A robot's ankle is moved by push rods. We need the arm that turns a drive's rotation into the rod's stroke, four to a robot and 400 a year.

Take the drive's output face as z = 0, with its axis at the origin and the arm along x. The output has a 12 mm spigot, 2 mm high, six M4 threads on a 22 mm circle with the first on the arm's line, and two 3 mm dowels on a 25 mm circle at 30 and 150 degrees.

The rod's ball sits 44 mm out, on the drive's side of the arm, with its centre at z = -8. It is 16 mm long between its end faces, which are 10 mm across, and an M5 x 22 screw passes through it from the drive's side. Peak torque is 40 N·m, in both directions, at every step the robot takes.

With the rod square to the arm, 40 N·m over 44 mm is 909 N at the ball. The ball hangs beside the arm, so this force twists as well as bends.

I mill the crank from 7075-T6 as a flat plate, 7 mm thick, that tapers from a 17 mm radius at the hub to 6.5 at the tip. At 20 mm from the axis bending gives 29 MPa. The twist, 909 N x 11.5 mm, is worst near the narrow end, at about 54 MPa. Both are low for a part that sees millions of steps.

The M4 heads are sunk to a 3 mm floor, which leaves the outer face flush. The two dowels slide in, so they have a little play, and a torque that reverses at every step must be held by the screws' grip. Of the 40 N·m and the 909 N, each of the six bears up to 606 + 152 = 758 N. An M4 of class 12.9, tightened to 5 N·m, clamps with about 6.5 kN, which holds 975 N at a friction of 0.15; class 8.8, with about 4.4 kN, would slip. The dowels place the arm and back the screws up. At the tip the plate itself is tapped M5: the screw has 6 mm left after the ball, and no nut is needed.

The model, in CadQuery:

```python
"""Crank. About its module's output face, with the arm along x."""

import math
import cadquery as cq

CLEARANCE_HOLE = {2: 2.2, 2.5: 2.7, 3: 3.4, 4: 4.5, 5: 5.5}
COUNTERBORE = {2: 4.2, 2.5: 4.8, 3: 6, 4: 7.5, 5: 9}
SLIP = 0.04
DOWEL_FIT = 0.02
OUT_DOWELS = (30, 150)

out_thread, out_circle = 4, 22
spigot = 12
out_plate = 7
out_floor = 3
out_dowel = 3
dowel_circle = 25
CRANK_R = 44


def polar(radius, degrees):
    return radius * math.cos(math.radians(degrees)), radius * math.sin(math.radians(degrees))


HUB_R = 17
CRANK_TIP_R = 6.5

tangent = math.degrees(math.acos((HUB_R - CRANK_TIP_R) / CRANK_R))
hub_x, hub_y = polar(HUB_R, tangent)
tip_x, tip_y = polar(CRANK_TIP_R, tangent)

crank = (
    cq.Workplane("XY")
    .moveTo(hub_x, hub_y)
    .threePointArc((-HUB_R, 0), (hub_x, -hub_y))
    .lineTo(CRANK_R + tip_x, -tip_y)
    .threePointArc((CRANK_R + CRANK_TIP_R, 0), (CRANK_R + tip_x, tip_y))
    .close()
    .extrude(out_plate)
)

top = cq.Plane(origin=(0, 0, out_plate), xDir=(1, 0, 0), normal=(0, 0, 1))
crank = (
    crank
    .copyWorkplane(cq.Workplane(top))
    .hole(spigot + SLIP)
    .copyWorkplane(cq.Workplane(top))
    .polarArray(out_circle / 2, 0, 360, 6)
    .cboreHole(CLEARANCE_HOLE[out_thread], COUNTERBORE[out_thread], out_plate - out_floor)
    .copyWorkplane(cq.Workplane(top))
    .pushPoints([polar(dowel_circle / 2, a) for a in OUT_DOWELS])
    .hole(out_dowel + DOWEL_FIT)
    .copyWorkplane(cq.Workplane(top))
    .pushPoints([(CRANK_R, 0)])
    .hole(5)  # M5
)

result = crank
```
